Three equal pieces of ballast, side by side, hang on the steering column of a counterbalanced lifter and turn with it: 180 pieces a year. The column is an upright 55 mm shaft whose lower end is 165 mm above the floor. A 40 mm axle crosses it 200 mm up. The wheels' tyres begin 38 mm either side of the column's centre. Ahead, fixed steel lies outside a circle of 300 mm radius round the column; behind, the operator's feet allow 225 mm. A steering stop turns with the column at 402 mm height. At least 50 mm must stay free above the floor, and the three pieces should weigh 55 kg or more. Expect mud and water.

The space is tall, long and only 76 mm wide between the tyres. Three plates of 20 mm fill 60 mm of that and leave 8 mm to each tyre. They are laser-cut S355, which welds to the column and to one another.

Each plate runs from 204 mm behind the column to 280 mm ahead. The outer front corner then turns on a radius of 282 mm, inside the 300 mm circle. Height runs from 60 to 396 mm, and the lower corners are cut away at a slant where kerbs and ramps would catch them.

A slot 55.5 mm wide, open at the top, starts at 165 mm. The plate slides up round the column until the slot's floor meets its end, and the same slot clears the cross axle. Each plate weighs about 22 kg, so the three give about 65 kg.

The model, in CadQuery:

```python
"""Kingpin weight, drawn lying flat: x runs ahead from the axis of the steering column (the kingpin), y up from the floor, z through the plate."""

import cadquery as cq

KINGPIN_WEIGHT = (-204, 280, 60, 396)
KINGPIN_WEIGHT_T = 20
SHOULDER_D = 55
KINGPIN_LOW = 165


back, front, low, top = KINGPIN_WEIGHT
weight = (
    cq.Workplane("XY")
    .polyline([(back, top), (back, low + 100), (back + 70, low), (front - 140, low), (front, low + 100), (front, top)])
    .close()
    .extrude(KINGPIN_WEIGHT_T)
    .edges("|Z")
    .fillet(25)
)
window = (
    cq.Workplane("XY")
    .center(0, (KINGPIN_LOW + top + 10) / 2)
    .rect(SHOULDER_D + 0.5, top + 10 - KINGPIN_LOW)
    .extrude(KINGPIN_WEIGHT_T)
    .edges("|Z")
    .fillet(1)
)

result = weight.cut(window)
```
